Cables run under a robot arm's square tube to a socket. Something just behind the socket must hold them, so that a tug doesn't reach its contacts. The datum is a tapped M5 hole in the tube's flat underside; x runs forward to the socket, y outward, and heights are downward from the tube.

- The 3.175 mm wall has a slot, 23 × 12.7 mm, corner radius 4.8, centred at x = 19, y = −3.2.
- At y = 12.7, along x: two 3.7 mm leads at heights 21.4 and 16.4; four 1.6 mm wires at 12.3, 9.7, 7.1 and 4.5.
- At y = −5.3: one 6 mm cable at height 19.6.
- Expect a tug of 20 N along x.
- Cables must go in and out without unplugging.
- Stay inside y = 20, because the arm swings past a tower.
- Two a year.

Seven cables of three sizes at fixed places call for a shape that is printed, not machined, and two a year rule out a mould. PA12 also has the spring that snap-in seats need.

The comb is an upright plate, 6 mm thick and 25 mm high, standing over the tube's slot. Every cable has a round seat of its own diameter, with a mouth 0.8 times as wide. The six leads are pushed in from the outer edge and the thick cable from below, so none has to be unplugged.

One M5 screw holds the foot, which is 3 mm thick. A tenon 2.5 mm deep fills the tube's slot with 0.3 mm of play. It stops the comb from turning about the screw. The tug itself goes into the screw, which clamps the foot and has less play in its hole, 0.25 mm a side.

If all 20 N act at the outermost lead, the root bends with 20 × 18.4 = 368 N mm. On 14.7 × 6 mm that is about 4 MPa. The foot is weaker: beside the screw's head it is only 11 × 3 mm, and a tug away from the socket bends it there with 20 × 19.9 = 398 N mm, about 24 MPa. Printed PA12 breaks at about 45 MPa, so it holds.

The seats only keep the cables in place. Each is as wide as its cable and doesn't squeeze it, so by itself it would let the cable slide through and pull on the contacts. Three cable ties, 2.5 mm wide, are therefore pulled tight close to the plate on its socket side: one round the two leads, one round the four wires and one round the thick cable, with some slack left between them and the socket. A tug draws the tie against the plate, which stops it. The first two ties have their heads turned inward, away from the tower.

The hardest case for a tie is all 20 N on one of the four wires. The tie and the two wires beside it press on that wire with about 3.6 times the tie's tension. At a friction of 0.3 the tie needs a tension of 20 / (0.3 × 3.6) = 19 N, and it can carry about 80 N. To take a cable out, its tie is cut. How firmly the seats and ties grip is to be tested.

The part in build123d (millimetres):

```python
"""Lead comb.

The origin is the tapped hole, at the tube's underside, and z runs downward from the tube.
x and y run opposite to the brief's: the socket lies toward -x, and outward is -y.
The seats don't grip: cable ties against the plate's -x side hold the cables when they are tugged.
"""

from build123d import *

LEAD_IN = 0.5
PRINT_PLAY = 0.3
CLEAR = {2.5: 2.7, 3: 3.4, 4: 4.5, 5: 5.5}
OUTER = 101.6
BAY = 38.1  # pitch of the tube's holes; a slot lies midway between two
OUTER_SLOT = dict(length=23, width=12.7, radius=4.8, row=38.1)
HOLE_ROW = 41.275
RAIL_Z = -98.4
CHAIN_R = 28
SOCKET_LUG = 3
TOOL_CABLE_D = 6
LEAD_D = 3.7
SIGNAL_D = 1.6
TOOL_BEND = 3 * TOOL_CABLE_D
MOTOR_LEADS = [(LEAD_D, 154, 0, 21.4), (LEAD_D, 163, 3.8, 16.4), *[(SIGNAL_D, 169.5 + 3.7 * k, 6.55 + 1.7 * k, 12.3 - 2.6 * k) for k in range(4)]]
COMB_X, COMB_T, COMB_H, COMB_Y, COMB_RIM, SNAP = -18, 6, 25, 54, 2.5, 0.8  # the last: a seat's mouth as a part of its cable
TENON_H = 2.5
UPPER_RUN = RAIL_Z + CHAIN_R


def slot_key(play):
    """What fills one slot of the tube, less the play all round."""
    with BuildSketch() as key:
        RectangleRounded(OUTER_SLOT["length"] - 2 * play, OUTER_SLOT["width"] - 2 * play, OUTER_SLOT["radius"] - play)
    return key.sketch


def snap_seat(d):
    """A seat that a cable is pushed into from +y, through a narrower mouth."""
    with BuildSketch() as seat:
        Circle(d / 2)
        Rectangle(SNAP * d, TOOL_CABLE_D, align=(Align.CENTER, Align.MIN))
    return seat.sketch


def fitting_foot(way, inward):
    """A foot on z = 0, about its screw, with a tenon in the tube's next slot: toward way along x, and toward inward along y."""
    slot = (way * BAY / 2, inward * (HOLE_ROW - OUTER_SLOT["row"]))
    with BuildPart() as foot:
        with BuildSketch():
            SlotCenterPoint((way * BAY / 4, 0), (0, 0), 11)
            with Locations(slot):
                add(slot_key(-1))
        extrude(amount=SOCKET_LUG)
        extrude(Pos(*slot) * slot_key(PRINT_PLAY), amount=-TENON_H)
        chamfer(foot.edges().group_by(Axis.Z)[0], LEAD_IN)
        Hole(CLEAR[5] / 2)
    return foot.part


leads, tool = HOLE_ROW - COMB_Y, HOLE_ROW - 2 * TOOL_BEND
with BuildPart() as comb:
    add(fitting_foot(-1, 1))
    with BuildSketch(Plane.YZ.offset(COMB_X)):
        with Locations((leads - COMB_RIM, 0)):
            Rectangle(tool - leads + 2 * COMB_RIM + TOOL_CABLE_D / 2, COMB_H, align=(Align.MIN, Align.MIN))
        for d, _, _, height in MOTOR_LEADS:
            with Locations((leads, height)):
                add(snap_seat(d), rotation=90, mode=Mode.SUBTRACT)
        with Locations((tool, -UPPER_RUN - OUTER / 2)):
            add(snap_seat(TOOL_CABLE_D), mode=Mode.SUBTRACT)
    extrude(amount=COMB_T / 2, both=True)

result = comb.part
```
